Please design the outer cover of a window cleaning robot, 50,000 a year. It closes the shell, carries the safety rope and is what the user holds, one hand across the waist.

Datum: seam plane, fan axis at the origin, X lengthwise. The chassis edge has 68 mm end radii about X = ±73.5 and a 125 mm waist. Its locating lip stands 1.5 high, 1.15 inside the edge. Six 2.9 mm screws come from below at ±(96, 53.8) and ±(81, -57.5), seat height 6, and ±(30, -53.5), seat height -2.

The rope, 4 mm, makes a round turn on a 4 x 24 steel pin across X = -134.5, height 15; jerk 400 N. Two chassis prongs stand under the pin at Y = ±5.8.

An 11.2 mm filler neck ends at X = 123, height 20, with 2 mm foam round it from height 17. The foam lies on the tank's flat lid, which the cover keeps down. The neck's plug has a round-ended flap, 14 mm along X and 26 mm across, that lies flush with the crown. A 44 x 22 round-ended light window lies at X = -71; its board hangs on two 2.2 mm screws at (-82, ±17.5), height 21.4. A 7 mm square lead grommet crosses the seam at (-140, -14). Fan air leaves at both sides of the waist. Wet use.

The cover is a visible shell with many fittings, so I mould it in ABS with 2.2 mm walls. It rises 28 mm from the seam to a crowned top.

Two finger recesses narrow the grip from 125 to 105 mm between their back walls. Each has eleven slots of 2 x 9 mm in its back wall, so the grip is also the air outlet. They need a slide on each side of the mould.

The rope runs in a 9 mm notch with rounded inner corners. Its outer rims are rounded to 1 mm, because the rope would chafe on sharp ones, and the end corners of the pin's slot to 0.5 mm, because a crack could start in sharp ones. The pin enters from below into two cheeks, with about 7 mm of bearing in each: 400 / (2 x 7 x 4) = 7 MPa of bearing pressure. Bending of the cheeks is to be tested. The prongs then keep the pin up, so the pull never depends on a press fit.

A closed well surrounds the filler neck, squeezes the foam to 1.35 mm and keeps spilt water out of the shell. The groove for the chassis lip has 0.1 mm clearance. Six bosses take thread-forming screws, so no screw shows on the cover.

The model, in build123d:

```python
"""Top cover. Crowned cover with two vented grip recesses, the rope's notch and the filler well.
The seam, the brief's datum, is at Z = 40 here: take 40 off a height to get the brief's."""

import functools
import math
from build123d import *

WHEEL_X = 73.5
END_R, WAIST = 68, 62.5         # half widths at the wheels and at the waist
WAIST_ANGLE = 8.5               # at which the flanks leave the round ends
WALL = 2.2
RIB = 1.2
SEAM = 40
CREASE = 58.5
CROWN = 68
CEILING = CROWN - WALL
FLANK, EDGE_R = 1.4, 1.6        # the flanks lean in from the seam to a rounded edge
CROWN_RUN, CROWN_R = 25, 120
FLAT = 55                       # the crown is flat this far in from the outline
LIP_IN, LIP_H = 1.15, 1.5
GRIP_Z, GRIP_Y, GRIP_LEAN, GRIP_BLEND = 47.5, 52.5, 0.2, 1        # the blend also rounds the rims of the rope's notch
GRIP_SECTIONS = [(0, 31.5, 7), (20, 42, 18)]      # out from the back wall, half length, corner radius
VENTS, VENT_PITCH, VENT_W, VENT_H, VENT_Z = 11, 4.4, 2, 9, 54.5
EYE_X, EYE_W, EYE_Z, EYE_FILLET = -127.5, 9, 48.5, 2.4          # the rope's notch
ANCHOR_X, ANCHOR_Z, ANCHOR_D, ANCHOR_L = -134.5, 55, 4, 24      # the steel pin across it
ANCHOR_FILLET = 0.5             # in the end corners of the pin's slot
LEAD_ANGLE, GROMMET_D = 192, 7
CASE_SCREWS = [(s * x, s * y, z) for x, y, z in ((96, 53.8, 46), (81, -57.5, 46), (30, -53.5, 38)) for s in (1, -1)]
PILOT = 2.3
BOSS = 6
SMALL_PILOT = 1.75                  # for 2.2 thread-forming screws
GASKET_T = 2
GASKET_SQUEEZE = 0.65
TANK_WALL = 1.6
TANK_TOP = 55.4
FILLER_X, FILLER_D, FILLER_Z, FLAP_L, FLAP_W = 123, 8, 60, 26, 14
NECK_D = FILLER_D + 2 * TANK_WALL
WELL_Z = TANK_TOP + TANK_WALL + GASKET_T - GASKET_SQUEEZE
PANEL_X = -71
PANEL_L = 44
PANEL_W = 22
BUTTON_X = -82
KEY_BOARD_TOP = 61.4
KEY_SCREW_Y = 17.5


def polar(r, angle):
    return r * math.cos(math.radians(angle)), r * math.sin(math.radians(angle))


def rect(x0, x1, y0, y1, r=0):
    return [(x0, y0, r), (x1, y0, r), (x1, y1, r), (x0, y1, r)]


def outline(corners, grow=0.0, z=0.0):
    """A closed wire through corners (x, y, radius), counter-clockwise, moved outward by grow."""
    spots, turns = [Vector(c[0], c[1], z) for c in corners], []
    for k, corner in enumerate(corners):
        p, r = spots[k], corner[2] if len(corner) > 2 else 0
        u, v = (p - spots[k - 1]).normalized(), (spots[(k + 1) % len(spots)] - p).normalized()
        turn = math.atan2(u.cross(v).Z, u.dot(v))
        side, a, b = math.copysign(1, turn), Vector(u.Y, -u.X), Vector(v.Y, -v.X)
        if r and r + side * grow > 0.05:
            centre = p - u * r * math.tan(abs(turn) / 2) - a * r * side
            turns.append([centre + n * (r * side + grow) for n in (a, (a + b).normalized(), b)])
        else:
            turns.append([p + (a + b) * (grow / (1 + math.cos(turn)))])
    edges = []
    for before, points in zip(turns[-1:] + turns, turns):
        if (points[0] - before[-1]).length > 1e-5:
            edges.append(Edge.make_line(before[-1], points[0]))
        if len(points) == 3:
            edges.append(Edge.make_three_point_arc(*points))
    return Wire(edges)


def flank(low, high):
    """The plane or cone between two like edges."""
    a, b = low.position_at(0), high.position_at(0)
    if low.geom_type == GeomType.LINE:
        return Face(Wire.make_polygon([a, low.position_at(1), high.position_at(1), b]))
    side = (a - low.arc_center).cross(low.tangent_at(0))
    return Face.revolve(Edge.make_line(a, b), math.degrees(low.length / low.radius), Axis(low.arc_center, side))


def prism(corners, z0, z1, grow=0.0, draft=0.7):
    """The outline raised from z0 to z1; it narrows on its way by the draft."""
    if not draft:
        return Solid.extrude(Face(outline(corners, grow, z0)), (0, 0, z1 - z0))
    foot, head = outline(corners, grow, z0), outline(corners, grow - math.tan(math.radians(draft)) * abs(z1 - z0), z1)
    return Solid(Shell([Face(foot), Face(head), *map(flank, foot.edges(), head.edges())]))


def turned(*corners, angle=360):
    """A body of revolution about Z, from corners (radius, z, edge radius)."""
    return Solid.revolve(Face(outline(list(corners))).rotate(Axis.X, 90), angle, Axis.Z)


def peg(d, z0, z1, draft=0.7, at=(0, 0)):
    """A round boss or hole, d across at z0, that narrows toward z1 by the draft."""
    tip = d / 2 - math.tan(math.radians(draft)) * abs(z1 - z0)
    return Pos(at[0], at[1]) * turned((0, z0), (d / 2, z0), (tip, z1), (0, z1))


def rib(a, b, z0, z1, t=RIB):
    """A drafted rib from a to b that stands on z0."""
    way = Vector(b[0] - a[0], b[1] - a[1])
    return Pos(*a) * Rot(0, 0, math.degrees(math.atan2(way.Y, way.X))) * prism(rect(0, way.length, -t / 2, t / 2), z0, z1, draft=0.6)


def pilot(at, z0, z1, d=PILOT):
    """The cored hole for a thread-forming screw, d across at half its depth, with its lead-in at z0."""
    lead, lean = math.copysign(0.4, z1 - z0), math.tan(math.radians(0.55)) * abs(z1 - z0) / 2
    return Pos(at[0], at[1]) * turned((0, z0), (d / 2 + lean + 0.4, z0), (d / 2 + lean, z0 + lead), (d / 2 - lean, z1), (0, z1))


def both(*shapes):
    """The shapes as given, and again half a turn about the fan's axis."""
    return [Rot(0, 0, turn) * shape for turn in (0, 180) for shape in shapes]


def along_x(shape, y=0.0, z=0.0):
    """Lays a shape's Z along X, and its Y along Z."""
    return Plane((0, y, z), x_dir=(0, 1, 0), z_dir=(1, 0, 0)) * shape


def plan_arcs():
    """Half of the outline, a round end and a hollow flank of three arcs: centre, radius, and the angles of the outward normal."""
    (c1, s1), (c2, s2) = polar(1, WAIST_ANGLE / 3), polar(1, WAIST_ANGLE)
    run, rise = WHEEL_X - END_R * s2, END_R * c2 - WAIST
    cross = s1 * (c1 - c2) - (s2 - s1) * (1 - c1)
    middle, side = (run * (c1 - c2) - rise * (s2 - s1)) / cross, (rise * s1 - run * (1 - c1)) / cross
    x, y = WHEEL_X - (END_R + side) * s2, (END_R + side) * c2
    return [((WHEEL_X, 0), END_R, -90 - WAIST_ANGLE, 90 + WAIST_ANGLE), ((x, y), -side, 90 + WAIST_ANGLE / 3, 90 + WAIST_ANGLE),
            ((0, WAIST + middle), -middle, 90 - WAIST_ANGLE / 3, 90 + WAIST_ANGLE / 3), ((-x, y), -side, 90 - WAIST_ANGLE, 90 - WAIST_ANGLE / 3)]


def plan(inset, z):
    """The shell's outline, moved in by inset."""
    edges = [Edge.make_three_point_arc(*(Vector(*centre, z) + polar(r - inset, a) for a in (a0, (a0 + a1) / 2, a1))) for centre, r, a0, a1 in plan_arcs()]
    return Face(Wire(both(*edges)))


def slab(inset, z0, z1):
    return Solid.extrude(plan(inset, z0), (0, 0, z1 - z0))


def hull(section, grow):
    """A section (outward, z, radius) carried round the outline, with the middle filled."""
    face = Face(outline(section, grow)).rotate(Axis.X, 90)
    heights = [corner[1] for corner in section]
    with BuildPart() as body:
        add(both(*(Pos(*centre) * Rot(0, 0, a0) * Solid.revolve(Pos(r, 0) * face, a1 - a0, Axis.Z) for centre, r, a0, a1 in plan_arcs())))
        add(slab(FLAT + grow, min(heights) - grow, max(heights) + grow))
    return body.part


@functools.cache
def crown_body(grow=0.0):
    """The top cover as one solid, running on past the seam."""
    past = 6
    return hull([(-FLAT, SEAM - past), (FLANK * past / (CREASE - SEAM), SEAM - past), (-FLANK, CREASE, EDGE_R),
                 (-CROWN_RUN, CROWN, CROWN_R), (-FLAT, CROWN)], grow)


@functools.cache
def grip_scoops(grow=0.0):
    """The two finger recesses in the cover's shoulders."""
    rise, sections = CROWN + 2 - GRIP_Z, []
    for out, x, r in GRIP_SECTIONS:
        x, y = x - grow / 2, GRIP_Y + out - grow
        corners = [(-x, 0, r), (x, 0, r), (x + GRIP_LEAN * rise, rise), (-x - GRIP_LEAN * rise, rise)]
        sections.append(Plane((0, y, GRIP_Z - out / 25), x_dir=(-1, 0, 0), z_dir=(0, 1, 0.04)) * outline(corners, grow))
    with BuildPart() as scoop:
        add(Solid.make_loft(sections, ruled=True))
        fillet(scoop.faces().sort_by(Axis.Y)[0].edges().sort_by(Axis.Z)[:-1], 3.5 + grow)
    return both(scoop.part)


def eye_notch():
    """The rope's way round the anchor pin, rounded so that it starts no crack."""
    with BuildPart() as notch:
        add(prism(rect(-150, EYE_X, -EYE_W / 2, EYE_W / 2, EYE_FILLET + 0.4), EYE_Z, CROWN + 2, draft=-3))
        fillet(notch.edges().group_by(Axis.Z)[0], EYE_FILLET)
    return notch.part


def anchor_slot():
    """The pin's way in from below; it ends under the crown, in a seat that grips it. Its end corners are rounded so that they start no crack."""
    r, half = ANCHOR_D / 2 - 0.03, ANCHOR_L / 2 + 0.2
    roof = turned((0, -half), (r, -half, ANCHOR_FILLET), (r, half, ANCHOR_FILLET), (0, half), angle=180)
    seat = Pos(ANCHOR_X, 0, ANCHOR_Z) * Rot(90, 0, 0) * roof
    return seat + prism(rect(ANCHOR_X - r, ANCHOR_X + r, -half, half, ANCHOR_FILLET), ANCHOR_Z, EYE_Z - 4, draft=-1.2)


def eye_block(wall):
    """What the cover keeps round the rope's notch, and the cheeks that bear the pin; they flare into the flank."""
    side, cheek, back = EYE_W / 2 + 0.7, ANCHOR_L / 2 + 0.2, ANCHOR_X + ANCHOR_D / 2 + 0.3
    half = [(-150, -cheek - 12), (ANCHOR_X - 2, -cheek - 1.2, 6), (back, -cheek, 1.5), (back, -side, 3.2), (EYE_X + 0.4, -side, 1.5)]
    return prism(half + [(x, -y, *r) for x, y, *r in half[::-1]], EYE_Z - wall, CROWN + 2, wall, -1)


def filler_well(wall):
    """What the cover keeps round the filler plug."""
    return prism(FLAP, FILLER_Z - wall * (FILLER_Z - WELL_Z) / 2, CROWN + 2, wall, -1)


def lead_notch(way, reach=2):
    """The grommet's seat at the seam, open upward (1) or downward (-1)."""
    r = GROMMET_D / 2
    ends = [(-r + 0.1, -r, 1), (r - 0.1, -r, 1), (r + 0.2, 2 * r), (-r - 0.2, 2 * r)]
    notch = Rot(0, 0, 90 - 90 * way) * prism(ends, END_R - 5, END_R + reach, draft=0)
    return Pos(-WHEEL_X, 0) * Rot(0, 0, LEAD_ANGLE) * along_x(notch, z=SEAM)


PANEL = rect(PANEL_X - PANEL_L / 2, PANEL_X + PANEL_L / 2, -PANEL_W / 2, PANEL_W / 2, PANEL_W / 2)
FLAP = rect(FILLER_X - FLAP_W / 2, FILLER_X + FLAP_W / 2, -FLAP_L / 2, FLAP_L / 2, FLAP_W / 2)


def vent_slots():
    slot = along_x(prism(rect(-VENT_W / 2, VENT_W / 2, -VENT_H / 2, VENT_H / 2, 0.9), GRIP_Y + 4, GRIP_Y - 4, 0.1, 1.5), z=VENT_Z)
    return both(*(Pos((k - VENTS // 2) * VENT_PITCH, 0) * Rot(0, 0, 90) * slot for k in range(VENTS)))


with BuildPart() as cover:
    add(crown_body())
    # the finger recesses and the rope's notch, with all their rims rounded
    add([*grip_scoops(), eye_notch()], mode=Mode.SUBTRACT)
    fillet(cover.edges(Select.NEW), GRIP_BLEND)
    split(bisect_by=Plane.XY.offset(SEAM), keep=Keep.TOP)
    add(crown_body(-WALL).cut(*grip_scoops(2), eye_block(2), filler_well(2)), mode=Mode.SUBTRACT)
    add(slab(LIP_IN - 0.1, SEAM, SEAM + LIP_H + 0.2), mode=Mode.SUBTRACT)
    # screw bosses, and two ribs that keep the tank down
    add([rib((FILLER_X - 11, y), (FILLER_X - 1, y), CROWN, TANK_TOP + TANK_WALL + 0.3) & crown_body(-1) for y in (-19, 19)])
    add([(peg(BOSS - 0.4, z, CROWN, -0.6, (x, y)) - grip_scoops(1)) & crown_body(-1) for x, y, z in CASE_SCREWS])
    add([peg(4.6, KEY_BOARD_TOP, CEILING + 0.5, -1, (BUTTON_X, s * KEY_SCREW_Y)) for s in (1, -1)])
    add([pilot((x, y), z, z + (12.5 if z > SEAM else 8.5)) for x, y, z in CASE_SCREWS], mode=Mode.SUBTRACT)
    add([pilot((BUTTON_X, s * KEY_SCREW_Y), KEY_BOARD_TOP, CROWN - 1.1, SMALL_PILOT) for s in (1, -1)], mode=Mode.SUBTRACT)
    # a finger lip over the slots of each recess
    reach = VENTS * VENT_PITCH / 2 + 2
    lip = along_x(turned((0, -reach), (2.4, 4 - reach, 8), (2.4, reach - 4, 8), (0, reach)), GRIP_Y - 1.6, VENT_Z + VENT_H / 2 + 2)
    add(both(lip & grip_scoops(1.5)[0] & crown_body()))
    add(vent_slots(), mode=Mode.SUBTRACT)
    # the pin's slot; its slit in the notch's floor drains the shell on the pane
    add(anchor_slot(), mode=Mode.SUBTRACT)
    add(lead_notch(-1), mode=Mode.SUBTRACT)
    # opening for the light window, and a closed well round the tank's neck that keeps spilt water out of the shell
    add([prism(PANEL, CEILING - 1, CROWN + 1, 0.12, 0), prism(FLAP, FILLER_Z, CROWN, 0.15, -1), peg(NECK_D + 1, WELL_Z, FILLER_Z, 0, (FILLER_X, 0))], mode=Mode.SUBTRACT)

result = cover.part
```
